This is an upright at a rear corner of a small cabinet that carries a dining table. The cabinet is 630 mm high, and its outer corner must be round, with a 50 mm radius.

The datum is the centre of that round at mid-height, with x towards the cabinet's side and y towards its back.

- Side panel, 18 mm thick: meets the post at y = -30, flush with the outside at x = 50, on 8 mm dowels at z 0 and ±200.
- Back panel, 15 mm thick: meets the plane x = 0 at y = 39.5, with an 8 mm dowel at z = 0 and screw-in studs (6 mm thread, 15 mm long) at z ±250.
- Shelf pin, 5 mm: at x = 0, y = 10, z = 0, 10 mm deep.
- M6 bolts: enter both ends at x = 21, y = 20, at least 35 mm deep.

Expect 1 kN of compression and up to 250 N of pull on a bolt. 4,000 a year, for a dry room.

A length of pine quarter-round moulding gives the 50 mm corner without a mould, and its grain runs up the post. The section is 50 x 80 mm: the quarter round plus a 30 mm flat part that reaches the side panel. Its area is about 3,460 mm², so 1 kN is only 0.3 MPa.

The bolts are the harder question, since threads strip in end grain. Each bolt therefore passes through a 6.6 mm hole, 42 mm deep, into a steel cross dowel 30 mm from the end. The 10 mm hole for it is bored 31 mm deep from the inner face, which leaves at least 10 mm of wood outside, so the round face stays whole.

The other holes are 8 mm by 16 deep for dowels, 4.2 by 16 for studs and 4.9 by 10 for the shelf pin, a light press fit. All are drilled in a jig. The pattern is the same from both ends, so one post fits either rear corner. It is painted.

The part in OpenSCAD (millimetres):

```openscad
// Rear post.

$fn = 96;

SIDES = [-1, 1];
BOARD = 18;
THIN_BOARD = 15;
DOWEL_D = 8;
DOWEL_DEPTH = 16;
BOLT_HOLE = 6.6;
BOLT_DEPTH = 42;
// M6 cross dowel, and its place from a post's end
BARREL_D = 10;
BARREL_L = 20;
BARREL_AT = 30;
CAM_PITCH = 500;
CAM_THREAD_L = 15;
CAM_PILOT = 4.2;
CAB_L = 580;
CAB_W = 360;
CAB_H = 630;
POST_R = 50;
BOLT_X = 261;
BOLT_Y = 150;
POST_FLAT = 30;
BACK_SET = 3;
SIDE_DOWEL_PITCH = 200;
SHELF_PIN_HOLE = 4.9;
SHELF_PIN_L = 20;
SHELF_PIN_Y = 140;
// centre of a post's round
POST_X = CAB_L / 2 - POST_R;
POST_Y = CAB_W / 2 - POST_R;
BACK_Y = CAB_W / 2 - BACK_SET - THIN_BOARD / 2;
eps = 0.01;

// Places on the post's left face are (y, z), on its front face (x, z)
POST_BARRELS = [for (k = SIDES) [BOLT_Y - POST_Y, k * (CAB_H / 2 - BARREL_AT)]];
POST_DOWELS = [for (k = [-1, 0, 1]) [POST_R - BOARD / 2, k * SIDE_DOWEL_PITCH]];
POST_STUDS = [for (k = SIDES) [BACK_Y - POST_Y, k * CAM_PITCH / 2]];
POST_SHELF_PIN = [SHELF_PIN_Y - POST_Y, 0];
POST_BACK_DOWEL = [BACK_Y - POST_Y, 0];

module post_profile() {
    polygon(concat(
        [[0, -POST_FLAT], [POST_R, -POST_FLAT]],
        [for (a = [0:90]) POST_R * [cos(a), sin(a)]]
    ));
}

module left_holes(places, d, depth) {
    for (p = places)
        translate([-eps, p[0], p[1]])
            rotate([0, 90, 0])
                cylinder(d = d, h = depth + eps);
}

module front_holes(places, d, depth) {
    for (p = places)
        translate([p[0], -POST_FLAT - eps, p[1]])
            rotate([-90, 0, 0])
                cylinder(d = d, h = depth + eps);
}

// A length of quarter-round moulding, bolted at both ends; each pattern is [places, d, depth].
module corner_post(patterns = []) {
    difference() {
        linear_extrude(height = CAB_H, center = true)
            post_profile();

        for (k = SIDES)
            translate([BOLT_X - POST_X, BOLT_Y - POST_Y, k * (CAB_H / 2 - (BOLT_DEPTH - eps) / 2)])
                cylinder(d = BOLT_HOLE, h = BOLT_DEPTH + eps, center = true);

        front_holes(POST_DOWELS, DOWEL_D, DOWEL_DEPTH);

        left_holes(POST_BARRELS, BARREL_D, BOLT_X - POST_X + BARREL_L / 2);
        left_holes([POST_SHELF_PIN], SHELF_PIN_HOLE, SHELF_PIN_L / 2);
        for (p = patterns)
            left_holes(p[0], p[1], p[2]);
    }
}

corner_post([
    [POST_STUDS, CAM_PILOT, CAM_THREAD_L + 1],
    [[POST_BACK_DOWEL], DOWEL_D, DOWEL_DEPTH]
]);
```
